- Carries gear racks along the outer side of one half of a plate cutter's rail. One design must serve the halves on either side of the rail joint.
- Datums: the web's outer face, the underside of the rail's foot, the rail joint.
- Web: flat from 19 to 65 up. Seven M6 threads at 30 up, the first 251.3 from the joint, then every 502.65.
- Racks, 24 x 24: underside 45 up, back 20.5 from the web, tooth roots at 40. Rack ends lie 502.7, 1,508, 2,513.3 and 3,518.6 from the joint.
- Rack fixings, from above and 29.5 from the web: M6 x 30 screws, the first at 62.8, then every 125.66; 6 x 30 spring pins 31.4 from each rack end.
- The pinion's teeth pass 40.5 from the web, level with the rack's underside.
- Load: 4.5 kN along the rack, 1.7 kN towards the web.
- Indoors, dusty. 240 a year.

The rack needs a long, straight shelf on a narrow web, so I saw the seat from bright S235 angle, 40 x 25 x 6, to 3,518.6, where the last rack ends.

The 40 leg stops at the tooth roots, 0.5 short of the pinion. The 25 leg reaches down to 20, just inside the web's flat. A thickness of 6 gives the M6 rack screws one diameter of thread, and with the 24 rack it takes the full 30 of screw and pin.

The 28 threads lie evenly, so they fit either way round. The pins don't, so I drill both patterns, 14 holes, and half stay empty. That saves a second hand of the part.

The holes to the web are 7.5, which leaves 0.75 all round to line the seat up. Friction then holds it: seven screws at about 9 kN and 0.15 give 9.5 kN against 4.5. A jig places all the holes. Paint would creep under the screws' pull, so the faces to the rack and the web stay unpainted, and so do the spots under the seven heads.

The model, in CadQuery:

```python
"""Rack seat.

x runs outward from the web's outer face, y along the rail from the seat's middle,
z up from the rack's underside, which lies 45 above the underside of the rail's foot.
Y_RACK_Z and SEAT_BOLT_Z are heights from 16 below the foot; Y_RACK_X starts at the middle of the web, which is 11 thick.
"""

import math
import cadquery as cq

BOTH = (1, -1)
SPRING_PIN_D = 6  # nominal diameter: that of the drilled hole
MODULE = 2
TOOTH = math.pi * MODULE
RACK_L = 160 * TOOTH
RACK_HOLE_UP = 9
RACK_SCREWS = 8  # the stock pattern of a 1 m rack, with a pin hole at each end
RACK_HOLE_PITCH = RACK_L / RACK_SCREWS
RACK_HOLES = [(k + 0.5) * RACK_HOLE_PITCH - RACK_L / 2 for k in range(RACK_SCREWS)]
RACK_PINS, RACK_PIN_D = [s * (RACK_L / 2 - RACK_HOLE_PITCH / 4) for s in BOTH], SPRING_PIN_D  # both are pinned, as the seat has no shoulder to take the push towards the web
RAIL_WEB = 11
Y_RACKS, Y_RACK_X, Y_RACK_Z = 7, 26, 61
SEAT_L, SEAT_W, SEAT_H, SEAT_T, SEAT_BOLT_Z = Y_RACKS * RACK_L / 2, 40, 25, 6, 46
SEAT_BOLTS = [(k + 0.5) * SEAT_L / Y_RACKS for k in range(Y_RACKS)]
Y_RACK_YS, Y_RACK_HOLE_X = [(k - (Y_RACKS - 1) / 2) * RACK_L for k in range(Y_RACKS)], Y_RACK_X + RACK_HOLE_UP
SEAT_SCREWS, SEAT_PINS = ([y + a for y in Y_RACK_YS for a in holes if y + a > 0] for holes in (RACK_HOLES, RACK_PINS))
SEAT_HOLE_X = Y_RACK_HOLE_X - RAIL_WEB / 2
SEAT_PIN_HOLES = [(SEAT_HOLE_X, s * (y - SEAT_L / 2)) for s in BOTH for y in SEAT_PINS]  # for either half of the track


def drill(plane, points, d, depth):
    """Holes to cut from a part, from each point on plane; a negative depth runs against its normal."""
    return cq.Workplane(plane).pushPoints(points).circle(d / 2).extrude(depth)


seat = (
    cq.Workplane("XZ")
    .polyline([(0, 0), (SEAT_W, 0), (SEAT_W, -SEAT_T), (SEAT_T, -SEAT_T), (SEAT_T, -SEAT_H), (0, -SEAT_H)])
    .close()
    .extrude(SEAT_L / 2, both=True)
    .cut(drill("YZ", [(y - SEAT_L / 2, SEAT_BOLT_Z - Y_RACK_Z) for y in SEAT_BOLTS], 7.5, SEAT_T))
    .cut(drill("XY", [(SEAT_HOLE_X, y - SEAT_L / 2) for y in SEAT_SCREWS], 6, -SEAT_T))
    .cut(drill("XY", SEAT_PIN_HOLES, RACK_PIN_D, -SEAT_T))
)

result = seat
```
